- Compound gear in a micro servo: takes drive from a small pinion and passes it to the output wheel.
- Spins on a fixed steel pin, 0.6 diameter. Heights start at the top of the gear below it on that pin; a fixed boss limits it at 5.00.
- Driving pinion: 11 teeth, module 0.25, shift +0.25, teeth up to 1.80.
- Output wheel: 22 teeth, module 0.3, shift −0.15, thinned 0.025 for backlash, teeth from 1.85 to 4.85.
- Both neighbours turn on one axis, 4.5 from the pin; pressure angle 25°.
- Worst stall: 17 N on the output wheel's teeth, 7.2 N from the driving pinion.
- Greased, up to 45 °C, 200,000 a year.

Both centre distances are 4.5 mm, which fixes 25 teeth on the wheel and 8 on the pinion. What remains is where the faces lie and whether the roots hold.

The wheel gets 1.5 mm of face, which ends 0.3 mm under the output wheel. The pinion runs on to 4.90 mm total height, so it covers the output wheel's whole 3.0 mm face and leaves 0.05 mm of end play at each side.

With a form factor of about 0.45, the pinion's roots see 17/(3.0 × 0.3 × 0.45) = 42 MPa and the wheel's about the same. Acetal yields near 65 MPa at room temperature and near 50 MPa at 45 °C. With the centres at their widest the roots see 54 MPa, so a hot stall can yield their skin, but a rectangular root folds only near 1.5 × 50 = 75 MPa, so the teeth hold. Acetal also slides well on steel, so I injection mould the gear in it round a core pin. The bore is 0.63 mm, for 0.03 mm of running play.

Three gates sit in wells 0.2 mm deep under the wheel, so their stubs don't stand below its face.

The model, in build123d:

```python
"""Fourth gear. Origin: the middle of its underside, 0.05 above the top of the gear below it.

WHEEL_Z, WHEEL_TOP and GEAR_TOP count from a seam of the case, 1.60 below the top of that gear.
"""

from math import acos, cos, degrees, pi, radians, sin, tan
from build123d import *

MESHES = [(0.15, 11, 33, 0.1, 1.05, 0.035), (0.15, 11, 41, 0.1, 1.05, 0.035), (0.25, 9, 27, 0.25, 0.95, 0.035), (0.25, 11, 25, 0.25, 1.0, 0.035), (0.3, 8, 22, 0.15, 0.95, 0.025)]
PRESSURE_ANGLE, ROOT_ROOM = 25, 0.05
END_PLAY = 0.05
RUN_PLAY = 0.03
LEAD_IN = 0.15
WHEEL_FACE = [0.6, 0.7, 0.9, 1.5, 3.0]  # at the worst stall the roots see at most 45 MPa in the acetal gears and 34 in the nylon one; with the centres at their widest, 54 and 40
FIRST_WHEEL_Z, WHEEL_GAP, PINION_OVER = -1.45, 0.3, 0.1
WHEEL_Z = [FIRST_WHEEL_Z + sum(WHEEL_FACE[:stage]) + stage * WHEEL_GAP for stage in range(5)]  # undersides of the four compound gears and the output gear
WHEEL_TOP = [z + face for z, face in zip(WHEEL_Z, WHEEL_FACE)]
GEAR_TOP = [WHEEL_TOP[1] + PINION_OVER, WHEEL_Z[3] - END_PLAY, WHEEL_Z[4] - END_PLAY, WHEEL_TOP[4] + PINION_OVER]  # of the compound gears' pinions
GATE_RADII, GATE_WELL_D, GATE_WELL_DEPTH = [1.6, 1.9, 2.2, 2.0, 2.2], 0.9, 0.2  # three sunk gates under each wheel
MAIN_PIN_D = 0.6
ON_BASE = (Align.CENTER, Align.CENTER, Align.MIN)
UP, DOWN = [0, 0, 1], [0, 0, -1]


def downward(z, x=0, y=0):
    """A plane that faces down, so that its y runs the other way."""
    return Plane((x, y, z), x_dir=(1, 0, 0), z_dir=DOWN)


def polar(radius, angle):
    return radius * cos(radians(angle)), radius * sin(radians(angle))


def tip_radius(module, teeth, shift, addendum):
    return module * (teeth / 2 + addendum + shift)


def involute_gear(module, teeth, shift, addendum, backlash=0.0):
    """A spur gear's section with rounded roots, and a tooth on +x."""
    alpha = radians(PRESSURE_ANGLE)
    base = module * teeth / 2 * cos(alpha)
    tip, root = tip_radius(module, teeth, shift, addendum), module * (teeth / 2 - addendum + shift) - ROOT_ROOM
    foot = max(base, root + 0.22 * module)

    def half_angle(radius):
        roll = acos(min(base / radius, 1))
        return degrees((pi / 2 + 2 * shift * tan(alpha) - backlash / module) / teeth + tan(alpha) - alpha - tan(roll) + roll)

    flank = [(radius, half_angle(radius)) for radius in (foot, 0.6 * foot + 0.4 * tip, tip)]
    pitch, edges = 360 / teeth, []
    for at in (k * pitch for k in range(teeth)):
        rising = [polar(radius, at - half) for radius, half in flank]
        falling = [polar(radius, at + half) for radius, half in reversed(flank)]
        edges += [Edge.make_three_point_arc(*rising),
                  Edge.make_three_point_arc(rising[-1], polar(tip, at), falling[0]),
                  Edge.make_three_point_arc(*falling),
                  Edge.make_three_point_arc(falling[-1], polar(root, at + pitch / 2), polar(foot, at + pitch - flank[0][1]))]
    return Face(Wire(edges))


def pinion_section(mesh):
    module, teeth, _, shift, addendum, _ = MESHES[mesh]
    return involute_gear(module, teeth, shift, addendum)


def wheel_section(mesh):
    module, _, teeth, shift, addendum, backlash = MESHES[mesh]
    return involute_gear(module, teeth, -shift, addendum, backlash)


def gate_places(mesh):
    return [polar(GATE_RADII[mesh], angle) for angle in (60, 180, 300)]


stage = 3
axle_d = MAIN_PIN_D

with BuildPart() as gear:
    # The wheel of one mesh under the pinion of the next
    extrude(wheel_section(stage), WHEEL_FACE[stage], dir=UP)
    extrude(pinion_section(stage + 1), GEAR_TOP[stage] - WHEEL_Z[stage], dir=UP)
    with Locations(downward(0)):
        CounterSinkHole((axle_d + RUN_PLAY) / 2, axle_d / 2 + LEAD_IN, counter_sink_angle=60)
    with Locations(*gate_places(stage)):
        Cylinder(GATE_WELL_D / 2, GATE_WELL_DEPTH, align=ON_BASE, mode=Mode.SUBTRACT)

result = gear.part
```
